People lift servos by the lead, so the point where the lead leaves the case must grip it against a 20 N pull and keep it from kinking. The lead is flat, three cores of 1.3 mm side by side. It passes through a notch 5.8 mm wide and 3.0 high in an end wall 1.4 mm thick; the notch is split level between two case parts that close on each other, and a rib 0.3 mm high crosses its sill. The edge that closes the notch from above is rebated inside and only 0.5 mm thick. A circuit board's edge stands 1.35 mm behind the wall. Oil, grease and -10 to 55 °C must not harm it, and 100,000 are used a year.

The two case parts close on the notch, so they can do part of the clamping. I make the neck 3.4 mm high for a 3.0 mm notch, and the rib bites a further 0.3. The slot for the lead is 3.9 x 1.0 mm, tighter than the 1.3 mm cores, so the squeeze passes on to them.

The squeeze alone does not hold 20 N. The upper edge presses on 0.5 x 3.9 = 2 mm² of lead; at about 3 MPa in the rubber and a friction of 0.5 on both faces, that holds 6 N. The tight slot, at about 0.25 MPa over the other 27 mm², adds 7 N. That makes some 13 N, 7 N short. So I also have the lead bonded into the slot with cyanoacrylate gel before the grommet goes into the notch, but only through the neck and the two flanges, 1.45 + 0.9 + 1.3 = 3.65 mm: over some 33 mm² of slot, 20 N is only 0.6 MPa. The nose stays free of glue, which sets hard and would make the lead kink at the nose's tip. For that, the gel goes on the 3.65 mm of lead next to the inner flange, and the grommet, pinched at its ends so that the slot opens, is slid that far over it. The lead's insulation must be PVC, since the gel doesn't stick to silicone.

Nitrile rubber stands grease. It is pressed in a two-part mould round a flat core that draws out along the lead.

An outer flange of 10.2 x 4.6 mm covers the notch. An inner one, 7.6 x 4.2 and 0.9 thick, keeps the grommet from being pulled out and stops 0.4 mm short of the board. The neck between them is 1.45 mm long for the 1.4 mm wall. Outside, a nose 3.8 mm long tapers at 7° a side, so that the lead bends gradually and not over the edge of the case.

The part in CadQuery (millimetres):

```python
"""Grommet."""

import cadquery as cq

BASE_WALL = 1.4
CORE_D = 1.3
NOTCH_W, NOTCH_H = 5.8, 3.0
NECK_SQUEEZE = 0.4
LEAD_GRIP = 0.3
FLANGE_W, FLANGE_H, FLANGE_T, INNER_W, INNER_H, INNER_T = 10.2, 4.6, 1.3, 7.6, 4.2, 0.9
NOSE_W, NOSE_H, NOSE_L, NOSE_TAPER = 5.8, 3.5, 3.8, 7


def rounded_rect(w, h, r):
    return cq.Sketch().rect(w, h).vertices().fillet(r)


# along Z, from the outer face of the end wall
flange = cq.Workplane("XY").slot2D(FLANGE_W, FLANGE_H).extrude(FLANGE_T).faces(">Z").edges().fillet(0.4)
nose = (
    cq.Workplane("XY", origin=(0, 0, FLANGE_T))
    .placeSketch(rounded_rect(NOSE_W, NOSE_H, 1.5))
    .extrude(NOSE_L, taper=NOSE_TAPER)
    .faces(">Z")
    .edges()
    .fillet(0.4)
)
neck = BASE_WALL + 0.05
neck_body = cq.Workplane("XY").placeSketch(rounded_rect(NOTCH_W, NOTCH_H + NECK_SQUEEZE, 0.3)).extrude(-neck)
inner = (
    cq.Workplane("XY", origin=(0, 0, -neck))
    .placeSketch(rounded_rect(INNER_W, INNER_H, 1))
    .extrude(-INNER_T)
)
# the lead's slot; the lead is bonded in it up to z = FLANGE_T, and the nose stays free of glue
lead_slot = cq.Workplane("XY").slot2D(3 * CORE_D, CORE_D - LEAD_GRIP).extrude(2 * NOSE_L, both=True)

result = flange.union(nose).union(neck_body).union(inner).cut(lead_slot)
```
